A small camera hangs between two posts in a drone's nose, and one of these holds it on each side. It should keep motor vibration out of the picture, survive crashes, and hold whatever tilt the pilot sets by hand.

Measure from the post's axis at mid-height. The post is 30 mm long between two plates and 5.5 mm across at its ends. The camera's flat side lies 8.5 mm inboard, and its tilt axis 15 mm toward the tail.

The camera has two M2 threads on that side: one on the tilt axis and one 6 mm behind it. As the camera goes from level to 40° up, the second moves from 20° above the horizontal to 20° below, and the tilt must stop at both ends. The screws are bought, with a shoulder 3 mm across and 2.5 mm long that seats on the camera.

The camera weighs 8 g. At 6,000 a year, we want to pay for one tool only.

One tool for both sides means a shape that is the same above and below its middle. The camera's travel is symmetrical too, 20° each way, so the piece turned over fits the other post.

TPU gives the damping and bends in a crash. A sleeve fills the full 30 mm between the plates, so it can't slide up or down. Its 5.3 mm bore grips the 5.5 mm post, and the wall is 1.55 mm.

From the sleeve a web runs inboard to a flat ear, 13 mm high, against the camera's side. The ear is 2.8 mm thick and the screw's shoulder only 2.5 mm. A tightened screw therefore squeezes it by 0.3 mm, always the same, and that friction holds the tilt.

The pivot hole is 3.2 mm. Round it, at 6 mm, runs an arc slot of the same width over 40°, whose ends stop the second screw. Between hole and slot 2.8 mm of material remains. It is moulded, with a side core for the ear's openings.

The part in build123d (millimetres):

```python
"""Camera mount. A sleeve on a nose standoff and an ear for the camera's two screws; turned over, it serves the other side."""

import math
from build123d import *

NOSE_H = 30  # clear height over the chin plate
NOSE_POST = (18, -123)
POST_D = 5.5
CAMERA_W = 19  # standard micro camera
CAMERA_Y = -108
CAMERA_TILT_MOST = 40
SLEEVE_D, SLEEVE_BORE, EAR_T, EAR_H, EAR_START = 8.4, POST_D - 0.2, 2.8, 13, 7
PIVOT_HOLE = 3.2
TILT_SLOT_R = 6  # a second screw in an arc slot ends the tilt


def polar(r, degrees):
    return r * math.cos(math.radians(degrees)), r * math.sin(math.radians(degrees))


def rounded(corners, radius=0):
    """A face through (x, y, radius) corners; a radius shrinks where its two sides are too short for it."""
    points = [Vector(c[0], c[1]) for c in corners]
    count = len(points)
    sides = [points[(i + 1) % count] - points[i] for i in range(count)]
    turns = [math.radians(sides[i - 1].get_angle(sides[i])) for i in range(count)]
    wanted = [(c[2] if len(c) > 2 else radius) * math.tan(turn / 2) for c, turn in zip(corners, turns)]
    room = [min(1, sides[i].length / max(wanted[i] + wanted[(i + 1) % count], 1e-9)) for i in range(count)]
    cut = [wanted[i] * min(room[i - 1], room[i]) for i in range(count)]
    edges = []
    for i in range(count):
        back, ahead = sides[i - 1].normalized(), sides[i].normalized()
        start, end = points[i] + ahead * cut[i], points[(i + 1) % count] - ahead * cut[(i + 1) % count]
        if cut[i] > 1e-6:
            edges.append(Edge.make_tangent_arc(points[i] - back * cut[i], back, start))
        if (end - start).length > 1e-6:
            edges.append(Edge.make_line(start, end))
    face = Face(Wire(edges))
    return face if face.normal_at().Z > 0 else -face


EAR_X = CAMERA_W / 2 - NOSE_POST[0]  # the ear's inner face, from the sleeve's axis
EAR_Y = CAMERA_Y - NOSE_POST[1]


def tilt_arc():
    return Edge.make_three_point_arc(*(Vector(EAR_Y, 0) + Vector(polar(TILT_SLOT_R, k * CAMERA_TILT_MOST / 2)) for k in (-1, 0, 1)))


end = EAR_Y + TILT_SLOT_R + 4
with BuildPart() as part:
    with BuildSketch():
        add(rounded([(-1, -1, 0), (1, 1, 0), (EAR_X + EAR_T, EAR_START + 1, 2), (EAR_X + EAR_T, end, 0), (EAR_X, end, 0), (EAR_X, EAR_START - 0.5, 4)]))
    extrude(amount=NOSE_H / 2, both=True)
    side = [(-SLEEVE_D, NOSE_H / 2, 0), (2.5, NOSE_H / 2, 0), (6, EAR_H / 2, 5), (end - 0.5, EAR_H / 2, 4.5)]
    with BuildSketch(Plane.YZ):
        add(rounded(side + [(y, -z, r) for y, z, r in reversed(side)]))
        with Locations((EAR_Y, 0)):
            Circle(PIVOT_HOLE / 2, mode=Mode.SUBTRACT)
        SlotArc(tilt_arc(), PIVOT_HOLE, mode=Mode.SUBTRACT)
    extrude(amount=NOSE_POST[0], both=True, mode=Mode.INTERSECT)
    Cylinder(SLEEVE_D / 2, NOSE_H)
    Cylinder(SLEEVE_BORE / 2, NOSE_H, mode=Mode.SUBTRACT)

result = part.part
```
